Design the rear piece of an orange forearm guard for a toy robot's left arm. A screw that closes the arm lies beneath it and must stay reachable after the guard is fixed.

Coordinates: X outward from the robot's middle, Y up from the shoulder axis, Z forward.
- Screw well in the arm: along Z at (60, −46), entered from behind; 4.9 across at its floor and 5.1 where the guard lies.
- Forearm outline, a rounded oval: at Y −54, X 43.3 to 70.2 and rearmost Z −16.8; at Y −45, X 41 to 71.3 and Z −20.5; at Y −35, X 40.5 to 69.8 and Z −22.
- Recess for the guard: 1.55 deep, opening rearward by 1.5 to 2 degrees, with its inner edge, 0.1 at the joint with the front piece and 0.89 at Z −30, inboard of the line through (57.8, −23), (56, −38.7), (45, −47.4) and (45.8, −58), from the cuff's top at about Y −28 down to −61.8.
- Land of the arm in that recess, under the guard's inner edge: from X 49 inboard, 0.1 inside the outline with corners (Z, Y) 3.7, −46; 3.5, −53; 2, −56.6; 0, −58.2; −3, −58.2; −6.8, −56.6; −12.9, −50; −15.3, −46.
- Fixing holes: 2.6 along Z at (62.5, −37.5) and (52, −49.5), reaching the inside at Z −15 and −12.5.
- A grey elbow pad shows through on the outer side; corners (Z, Y): 0, −60; 6.3, −59; 5.6, −45; −7, −34.5; −16, −41; −12, −52; the last four are rounded by 12, 6, 6 and 9.
- The front piece meets it at Z −7 from Y −30 to −42, sloping to Z 0 at Y −60.
- Hard handling, lasting colour, 100,000 a year.

The screw decides the main feature: a round opening about 5.4 mm across, 0.3 wider than the well there, so a driver passes without catching the edge. It widens slightly to the rear for the mould. The arm can then be closed, or opened for repair, with the guard already fixed.

The guard itself is a 1.5 mm skin of orange ABS, moulded so that the colour goes right through. It fills the recess out to the forearm's full outline, with 0.1 play at the edges and 0.05 beneath. Its inner edge follows the recess's taper of 1.5 to 2 degrees and its top and bottom edges narrow rearward by as much, so all draw along Z; a cut-out with 0.1 play clears the elbow pad.

Two 2.4 mm pegs run forward through the holes. Their ends are staked inside the arm half before the arm is closed, so no fastener shows and none can work loose outside.

The model, in CadQuery:

```python
"""Guard back left."""

import math
import cadquery as cq

DRAFT = 1.5
TRIM = 1.5  # thickness of the orange overlays
FIT = 0.1  # play a side between mouldings that locate each other
FAR = 60  # beyond every shell
ARM_PARTING = ((-100, 0), (-60, 0), (-42, -7), (-30, -7), (-18.5, 0), (30, 0))  # height, Z
FOREARM = ((-64, 48, 67.5, -10.6, 8.1, 0.08, 0), (-54, 43.3, 70.2, -16.8, 9, 0.1, -2.5), (-45, 41, 71.3, -20.5, 9, 0.1, -6), (-35, 40.5, 69.8, -22, 7, 0.1, -7), (-25, 42, 65, -20, 2.6, 0.1, -7))
CUFF = [(36, -61.8), (78, -61.8), (78, -28.5), (63, -27.6), (52.8, -29.6), (49.3, -37.6, 6), (42, -42), (36, -43)]
GUARD = [(42, -66), (80, -66), (80, -23), (57.8, -23), (56, -38.7), (45, -47.4), (45.8, -58)]
GUARD_LAND = [(3.7, -46), (3.5, -53), (2, -56.6), (0, -58.2), (-3, -58.2), (-6.8, -56.6), (-12.9, -50), (-15.3, -46)]  # blunts the hidden side of the guard's edge
ELBOW_PAD = [(0, -60), (6.3, -59), (5.6, -45, 12), (-7, -34.5, 6), (-16, -41, 6), (-12, -52, 9)]  # seen from the side: Z, height
WRIST_X = 58
WELL_D = 4.9
STAKE_D, STAKE_HEAD_D, STAKE_HEAD_H = 2.4, 4, 0.8
ARM_SCREWS = ((49, 2, 6), (60, -46, -5))
GUARD_STAKES = {1: ((61, -37, 0.4), (59, -55.5, 3.8)), -1: ((62.5, -37.5, -15), (52, -49.5, -12.5))}


def tan(degrees):
    return math.tan(math.radians(degrees))


def between(table, at):
    """The row of a table at a value of its first column, on a straight line between its neighbours."""
    a, b = next(((a, b) for a, b in zip(table, table[1:]) if at <= b[0]), table[-2:])
    return [p + (q - p) * (at - a[0]) / (b[0] - a[0]) for p, q in zip(a, b)]


def strides(rows):
    return [math.hypot(b[0] - a[0], max(abs(q - p) for p, q in zip(a[1:5], b[1:5]))) for a, b in zip(rows, rows[1:])]


def faired(rows, split=12):
    """Many rows on curves that pass through the given ones and never overshoot them."""
    steps = strides(rows)
    rates = [[(q - p) / h for p, q in zip(a, b)] for a, b, h in zip(rows, rows[1:], steps)]
    slopes = [rates[0], *([2 * p * q / (p + q) if p * q > 0 else 0 for p, q in zip(a, b)] for a, b in zip(rates, rates[1:])), rates[-1]]
    return [[(1 + 2 * t) * (1 - t) ** 2 * a + t * (1 - t) ** 2 * h * p + t * t * (3 - 2 * t) * b + t * t * (t - 1) * h * q
             for a, b, p, q in zip(rows[k], rows[k + 1], slopes[k], slopes[k + 1])]
            for k, h in enumerate(steps) for t in (i / split for i in range(split))] + [list(rows[-1])]


def grown(rows, by):
    """The rows of the surface that lies so far outside (inside, if negative)."""
    out = []
    for a, row, b in zip(rows[:1] + rows, rows, rows[1:] + rows[-1:]):
        slopes = [(b[i] - a[i]) / (b[0] - a[0]) * (-1) ** i for i in range(1, 5)]
        rise = -by * math.sin(math.atan(sum(slopes) / 4))
        if not out or row[0] + rise > out[-1][0] + 0.01:
            out.append([row[0] + rise, *(row[i] + (-1) ** i * (by * math.hypot(1, s) + s * rise) for i, s in enumerate(slopes, 1)), *row[5:]])
    low, high = max(out[0][0], rows[0][0] - by), min(out[-1][0], rows[-1][0] + by)
    return [between(out, low), *(r for r in out if low + 0.01 < r[0] < high - 0.01), between(out, high)]


def ring_at(y, x0, x1, z0, z1, full, mid):
    """One section of a body, widest at Z = mid. full: 0 an ellipse, 0.4 nearly a rectangle."""
    def spot(t):
        c, s = math.cos(t), math.sin(t)
        return cq.Vector((x0 + x1) / 2 + (x1 - x0) / 2 * c * (1 + full * s * s), y, mid + (z1 - mid if s > 0 else mid - z0) * s * (1 + full * c * c))
    step = math.pi / 8
    return cq.Wire.assembleEdges([
        cq.Edge.makeSpline([spot(k * step) for k in range(a, a + 9)],
                           tangents=[(spot(k * step + 1e-4) - spot(k * step - 1e-4)) * (step / 2e-4) for k in (a, a + 8)],
                           parameters=[float(k) for k in range(9)], scale=False)
        for a in (2, 10)])


def body(rows, grow=0.0):
    """A smooth solid along Y through rows (y, x0, x1, z0, z1, full, mid), or its skin moved out or in by grow."""
    fine = grown(faired(rows), grow) if grow else faired(rows)
    runs = [0]
    for stride in strides(fine):
        runs.append(runs[-1] + stride)
    table = [[run, *row] for run, row in zip(runs, fine)]
    count = 2 * len(rows)
    return cq.Solid.makeLoft([ring_at(*between(table, table[-1][0] * k / count)[1:]) for k in range(count + 1)])


def outline(points, z, grow=0.0):
    """A closed wire through corners (x, y) or (x, y, radius) at a height, or at z(y), moved outward by grow."""
    spots = [cq.Vector(p[0], p[1], 0) for p in points]
    hand = math.copysign(1, sum(a.cross(b).z for a, b in zip(spots, spots[1:] + spots[:1])))
    lift = lambda v: v + cq.Vector(0, 0, z(v.y) if callable(z) else z)
    corners = []
    for point, before, here, after in zip(points, spots[-1:] + spots, spots, spots[1:] + spots[:1]):
        a, b = (here - before).normalized(), (after - here).normalized()
        turn = math.atan2(a.cross(b).z, a.dot(b))
        here = here + (a + b).cross(cq.Vector(0, 0, hand)) * (grow / (1 + a.dot(b)))
        if len(point) == 2:
            corners.append([lift(here)])
            continue
        radius = max(point[2] + grow * hand * math.copysign(1, turn), 0.15)
        reach = radius * abs(math.tan(turn / 2))
        corners.append([lift(v) for v in (here - a * reach, here + (b - a).normalized() * (radius * (1 / math.cos(turn / 2) - 1)), here + b * reach)])
    edges = []
    for corner, following in zip(corners, corners[1:] + corners[:1]):
        edges += [cq.Edge.makeThreePointArc(*corner)] if len(corner) == 3 else []
        edges.append(cq.Edge.makeLine(corner[-1], following[0]))
    return cq.Wire.assembleEdges(edges)


def slab(points, back, front, grow=0.0, draft=DRAFT, mid=0.0):
    """An outline drawn both ways from the parting, narrowing by the draft."""
    return cq.Solid.makeLoft([outline(points, back, grow - abs(back) * tan(draft)), outline(points, mid, grow), outline(points, front, grow - front * tan(draft))], True)


def peg(x, y, z0, z1, d, draft=0.6):
    """A round post or hole that is d across at z1 and widens toward z0."""
    at, length = cq.Plane((x, y, z0), (0.6, 0.8, 0), (0, 0, z1 - z0)), abs(z1 - z0)
    cone = cq.Solid.makeCone(d / 2 + length * tan(draft), d / 2, length)
    return cq.Workplane(obj=cone.moved(cq.Location(at)))


def sideways(points, x0, x1, grow=0.0):
    """An outline seen from the side, (Z, height), drawn along X."""
    solid = cq.Solid.extrudeLinear(outline(points, -x0, grow), [], cq.Vector(0, 0, x0 - x1))
    return solid.rotate(cq.Vector(0, 0, 0), cq.Vector(0, 1, 0), -90)


def stake_pegs(stakes, under, side=1):
    """Pegs that grow from an overlay's inner face, with their heads as staked."""
    pegs = [peg(x, y, z + side * 14, z, STAKE_D).intersect(under) for x, y, z in stakes]
    return pegs + [cq.Workplane(origin=(x, y, z)).circle(STAKE_HEAD_D / 2).extrude(-side * STAKE_HEAD_H) for x, y, z in stakes]


def arm_parting(y):
    return between(ARM_PARTING, y)[1]


def arm_side(side):
    """All that lies before (1) or behind (-1) the arm's cranked parting."""
    return sideways([*((z, y) for y, z in ARM_PARTING), (side * FAR, ARM_PARTING[-1][0]), (side * FAR, ARM_PARTING[0][0])], -20, 130)


def elbow_pad_zone(grow=0.0):
    return sideways(ELBOW_PAD, WRIST_X, 80, grow)


def cuff_zone(grow=0.0):
    return slab(CUFF, -30, 16, grow, mid=arm_parting)


def guard_zone(grow=0.0):
    return slab(GUARD, -30, 16, grow, -DRAFT, arm_parting)


def guard_sleeve(side):
    return (
        cq.Workplane(obj=body(FOREARM))
        .intersect(cq.Workplane(obj=cuff_zone()))
        .intersect(cq.Workplane(obj=guard_zone()))
        .cut(cq.Workplane(obj=elbow_pad_zone(FIT)))
        .cut(cq.Workplane(obj=body(FOREARM, -TRIM)))
        .cut(cq.Workplane(obj=sideways(GUARD_LAND, 40, 49)))
        .cut(cq.Workplane(obj=arm_side(-side)))
    )


def make_guard_back_left():
    x, y, z = ARM_SCREWS[1]
    guard = guard_sleeve(-1).cut(peg(x, y, -30, z - 4, WELL_D + 0.3))
    for stake in stake_pegs(GUARD_STAKES[-1], cq.Workplane(obj=body(FOREARM, -TRIM / 2)), -1):
        guard = guard.union(stake)
    return guard


result = make_guard_back_left()
```
